- Joins a telescopic pool pole to the swivel of a submerged vacuum head.
- Datum: hinge axis, measured along the swivel's axis.
- Swivel bush: bore 17.2 mm at its mouth, tapering to 16.8 mm at 17.5 mm; its flange face is at 36.5 mm.
- Cross pin: 6 mm over its sleeve, at 23.5 mm, lying crosswise 9.6 mm above the axis. It must keep the handle in and stop it at 45 degrees each way.
- Pole: bore 29 to 30 mm, 8 mm cross holes. Its axis meets the swivel's at 56 mm and rises 16 degrees from it.
- Spring clip inside: two 6 mm pins, legs 8 mm wide and 52 mm long.
- Loads: 100 N along the pole, 10 N m of bending.
- Pool water; it must drain. The head nearly floats, so weight here is welcome.
- 20,000 a year.

Weight is useful here and the shape is intricate, so the handle is die cast in zinc. It is plated with 40 µm of copper, nickel and chrome against pool water.

The pole end is a 28.4 mm stub, cast as a channel open below. That keeps the walls at 2.5 to 3 mm, or 1.4 mm at the open edges, drains it and gives the clip a place. A cross rib stiffens it, and the bevelled end finds the pole easily. Two holes of about 6.6 mm pass the clip's pins.

The journal is 16.8 mm at its root and tapers with the bush, with 0.2 mm of play all round before plating. It is cored right through into the channel, so water runs out. At its root, 10 N m gives 10,000 / 442 = 23 MPa, low for zinc. The channel is weaker at the clip's holes, with about 190 mm³: at most 10,000 / 190 = 53 MPa, still well under zinc's yield of some 210 MPa. A groove takes the cross pin's sleeve, and its two flats stop the swivel at 45 degrees. A 31.6 mm collar carries the push into the bush's flange.

CAD program (CadQuery, mm):

```python
"""Handle."""

import math
import cadquery as cq

DRAFT = 1.0
LEAST_DRAFT = 0.6
HANDLE_RISE = 36
SWIVEL_RISE, SWIVEL_TURN = 20, 45
NOSE_TO = 35
RING_R = 16
JOURNAL_D = 16.8
JOURNAL_FROM = 17.5
THRUST_T = 1.5
CROSS_PIN_AT = (9.6, 23.5)
PIN_SLEEVE_D = 6  # over the sleeve, which keeps the stainless pin off the zinc
BEND_AT, STUB_D, STUB_L = 56, 28.4, 107  # fits the 29 to 30 mm bore of a 1 1/4 inch pool pole
STUB_EDGE, STUB_INSIDE, STUB_ROOF = -6, 11.2, 11.6  # the stub is a channel, open below
STUB_BAYS = [(40.8, 63.5), (66, 151.8)]  # along the swivel's axis, between collar, cross rib and end wall
STUB_RIDGE, STUB_BEVEL = 3, 28  # the end is bevelled below its ridge, to find the pole
CLIP_AT = 20
CLIP_PIN_D = 6
STUB = cq.Location((0, 0, BEND_AT), (1, 0, 0), SWIVEL_RISE - HANDLE_RISE)  # on the swivel


def slope(angle):
    return math.tan(math.radians(angle))


def on_stub(body):
    """A body drawn upright, moved to the stub's place."""
    return cq.Workplane(obj=body.val().moved(STUB))


def across(points, half_width):
    """A sketch (y, z) drawn out along x, to both sides."""
    return cq.Workplane("YZ").polyline(points).close().extrude(half_width, both=True)


def turned(points):
    """A profile (r, z) turned about z."""
    return cq.Workplane("XZ").polyline(points).close().revolve(360, (0, 0, 0), (0, 1, 0))


def stub_bays():
    """The channel's hollow and all below its edges, on each side of the cross rib."""
    side = STUB_INSIDE
    hollow = on_stub(
        cq.Workplane("XY", origin=(0, 0, -30))
        .moveTo(-20, STUB_EDGE)
        .lineTo(-20, -20)
        .lineTo(20, -20)
        .lineTo(20, STUB_EDGE)
        .lineTo(side + 0.25, STUB_EDGE)
        .lineTo(side - 0.15, 4)
        .threePointArc((0, STUB_ROOF), (0.15 - side, 4))
        .lineTo(-side - 0.25, STUB_EDGE)
        .close()
        .extrude(STUB_L + 40)
    )

    def wall(z, lean):
        axis = (z - BEND_AT) * slope(HANDLE_RISE - SWIVEL_RISE)
        return [(axis + y, z + lean * y * slope(2 * DRAFT)) for y in (-60, 60)]

    return [hollow.intersect(across(wall(z0, 1) + wall(z1, -1)[::-1], 25)) for z0, z1 in STUB_BAYS]


def beyond_bevel():
    bevel = [(STUB_RIDGE + y, STUB_L + y * slope(STUB_BEVEL)) for y in (-60, 20)]
    return on_stub(across(bevel + [(STUB_RIDGE + 20, 200), (STUB_RIDGE - 60, 200)], 60))


def ridge_land():
    """The height of the narrow flat on the stub's ridge, where the gate is trimmed off."""
    return (STUB * cq.Location((0, STUB_RIDGE, STUB_L))).toTuple()[0][2] - 0.35


def clip_holes():
    r = CLIP_PIN_D / 2
    hole = (
        cq.Workplane("XY", origin=(0, 0, CLIP_AT))
        .polyline([(STUB_INSIDE - 2, 0), (STUB_INSIDE - 2, r + 0.2), (STUB_D / 2 + 1, r + 0.4), (40, r + 1.4), (40, 0)])
        .close()
        .revolve(360, (0, 0, 0), (1, 0, 0))
    )
    return on_stub(hole).mirror("YZ", union=True)


def journal_core():
    """Runs right through into the channel, which it drains."""
    r, top = 8.8 / 2, STUB_BAYS[0][0] + 1
    return turned([(0, JOURNAL_FROM), (r, JOURNAL_FROM), (r - (top - JOURNAL_FROM) * slope(1.2), top), (0, top)])


def make_handle():
    """Pole stub with its collar and journal; z is the swivel's axis."""
    r, foot, (pin_y, pin_z) = JOURNAL_D / 2, NOSE_TO + THRUST_T + 0.1, CROSS_PIN_AT
    tip = r - (foot - JOURNAL_FROM) * slope(LEAST_DRAFT)

    handle = on_stub(cq.Workplane("XY", origin=(0, 0, -25)).circle(STUB_D / 2).extrude(STUB_L + 25))
    handle = handle.intersect(
        cq.Workplane("XY", origin=(0, 0, foot + 1)).box(200, 200, ridge_land() - foot - 1, centered=(True, True, False))
    )
    handle = handle.cut(beyond_bevel())
    for bay in stub_bays():
        handle = handle.cut(bay)
    handle = handle.cut(
        on_stub(cq.Workplane("XY", origin=(-20, -20, -30)).box(40, STUB_EDGE + 20, 25, centered=False))
    )

    journal = turned([
        (0, JOURNAL_FROM), (tip - 0.6, JOURNAL_FROM), (tip, JOURNAL_FROM + 0.6), (r, foot),
        (RING_R - 0.2, foot + 0.15), (RING_R - 0.2, foot + 3.2), (0, foot + 4),
    ])
    journal = journal.edges("%CIRCLE").edges(">Z").fillet(0.8)
    handle = handle.union(journal).cut(journal_core()).cut(clip_holes())

    # the groove for the cross pin ends in two flats, which stop the swivel
    root, half = pin_y - PIN_SLEEVE_D / 2 - 0.12, PIN_SLEEVE_D / 2 + 0.15
    turn = math.radians(SWIVEL_TURN)
    peak = root / math.cos(turn)
    flat_x, flat_y = root * math.sin(turn), root * math.cos(turn)
    groove = (
        cq.Workplane("XY", origin=(0, 0, pin_z - 4))
        .moveTo(-12, peak - 12 * slope(SWIVEL_TURN))
        .lineTo(-flat_x, flat_y)
        .threePointArc((0, root), (flat_x, flat_y))
        .lineTo(12, peak - 12 * slope(SWIVEL_TURN))
        .lineTo(12, 12)
        .lineTo(-12, 12)
        .close()
        .extrude(8)
    )
    flare = across([(-5, pin_z - half + 0.3), (15, pin_z - half - 0.1), (15, pin_z + half + 0.1), (-5, pin_z + half - 0.3)], 15)
    return handle.cut(groove.intersect(flare))


result = make_handle()
```
